Two square rails, 25 mm high, run the length of a transport cart with their inner faces 355 mm apart. Five members join them and hold up a flat sheet deck, so their tops must lie level with the rails. The worst placed one also carries the front axle's hanger, 80 mm wide, under its middle, which pushes up with as much as 1,860 N. Another is gripped from below by two upright plates, 133 mm either side of the middle, with forks 25.6 mm wide. All five should be the same piece. The frame is coated and used indoors. That makes 1,000 pieces a year.

Level tops and a 25.6 mm fork both point to the same 25 mm square section as the rails. I saw it from S235 box tube, square at both ends and 355 long, so it drops between the rails and is welded round. The beads on top are then ground flush, or the deck would ride on them.

The wall follows from the axle. Half of 1,860 N acts on each side, and the hanger spreads it over 80 mm. With the ends taken as free, the moment is 930 × (177.5 − 20) = 146 N m. A 2 mm wall gives 1,230 mm³ and 119 MPa, about half of yield. The other four work less hard, but one length for all saves sorting.

Welding both ends shuts the tube, and the hot air inside would blow through the last of the weld. A 4 mm hole in the middle of one side wall lets it out and leaves the top and bottom, which carry the bending, whole.

The model, in build123d:

```python
"""Cross member. Origin: its middle; z runs along the tube, and y points up in the frame."""

from build123d import *

TUBE, TUBE_WALL, TUBE_R, VENT = 25, 2, 3, 4
CASTER_X = 190
CROSS_L = 2 * CASTER_X - TUBE
length = CROSS_L
vented = True

with BuildPart() as tube:
    with BuildSketch():
        RectangleRounded(TUBE, TUBE, TUBE_R)
        RectangleRounded(TUBE - 2 * TUBE_WALL, TUBE - 2 * TUBE_WALL, TUBE_R - TUBE_WALL, mode=Mode.SUBTRACT)
    extrude(amount=length / 2, both=True)
    if vented:  # lets the air out while it is welded shut
        with Locations(Pos(TUBE / 2, 0, 0) * Rot(0, 90, 0)):
            Hole(VENT / 2, 2 * TUBE_WALL)

result = tube.part
```
